A vial's HDPE screw cap needs a seal that stays in it for good and is never fitted by hand. Heights are from the foot of the cap's skirt.
- Cap pocket: 10.8 mm bore, plain from z 6.0 to a ceiling at z 8.0, with a 0.3 mm corner radius. The thread lies below z 6.0.
- A hole runs through the roof, 1.6 mm across at z 8.0 and 2.2 mm at z 9.2.
- Vial rim when shut: z 7.2, 9.4 mm inside and 10.6 outside, edges rounded 0.25 mm.
- Closing force is about 30 N; it must hold 95 kPa.
- The sample, with up to 20% DMSO, may touch the seal but not the cap.
- Set at room temperature, then stored down to −196 °C; autoclaved loose at 121 °C.
- Quantity: 5 million a year.

A thermoplastic elastomer of about 50 Shore A can be injected straight into the cap and fuse to its polyethylene, so there is no loose ring to place. The roof hole is the feed. The elastomer that sets in it forms a stud, wider at the top, that also keys the seal in place.

The liner is a full disc across the 10.8 mm pocket, which keeps the sample off the cap. It is 1.0 mm thick with its underside at z 7.0. The rim stops at z 7.2, so it sinks in 0.2 mm, or 20%. That squeeze is set warm, because the elastomer goes hard in the cold; tightness there and after autoclaving needs testing.

The moulding core's rounded tip leaves a 0.3 mm lip at the edge, round the outside of the rim. Below the lip, 0.7 mm of plain pocket stays free for the core to shut against. The feed is on the far side from the sealing face, which stays smooth.

The model, in build123d:

```python
"""Seal."""

from build123d import *

HEIGHT = 45.9
CORNER_R = 0.3
TUBE_H = 39.35
NECK_D = 10.6
PLAY = 0.1  # a side, between the vial's neck and the cap's pocket
CAP_H = 13.75
CAP_Z = HEIGHT - CAP_H
OVERLAP = TUBE_H - CAP_Z
POCKET_D = NECK_D + 2 * PLAY
ROOF = 1.2
LINER, SQUEEZE = 1, 0.2  # 50 Shore A
LAND = 1  # plain pocket under the liner: it shuts on the core for the second shot, and backs the rim
STUD_D, STUD_TOP_D = 1.6, 2.2  # feeds the seal through the roof and keys it there
SEAL_Z = OVERLAP - SQUEEZE
CEILING_Z = SEAL_Z + LINER
POCKET_Z = SEAL_Z - LAND
SOCKET_Z = CEILING_Z + ROOF


def corner(sketch, r, z):
    return sketch.vertices().sort_by_distance((r, z))[0]


with BuildPart() as seal:
    with BuildSketch(Plane.XZ) as section:
        Polygon((0, POCKET_Z), (POCKET_D / 2, POCKET_Z), (POCKET_D / 2, CEILING_Z),
                (STUD_D / 2, CEILING_Z), (STUD_TOP_D / 2, SOCKET_Z), (0, SOCKET_Z), align=None)
        fillet(corner(section, POCKET_D / 2, CEILING_Z), CORNER_R)
        # The core's rounded tip leaves a lip round the outside of the rim
        with Locations((0, SEAL_Z)):
            RectangleRounded(POCKET_D, SEAL_Z, CORNER_R, align=(Align.CENTER, Align.MAX), mode=Mode.SUBTRACT)
    revolve(axis=Axis.Z)

result = seal.part
```
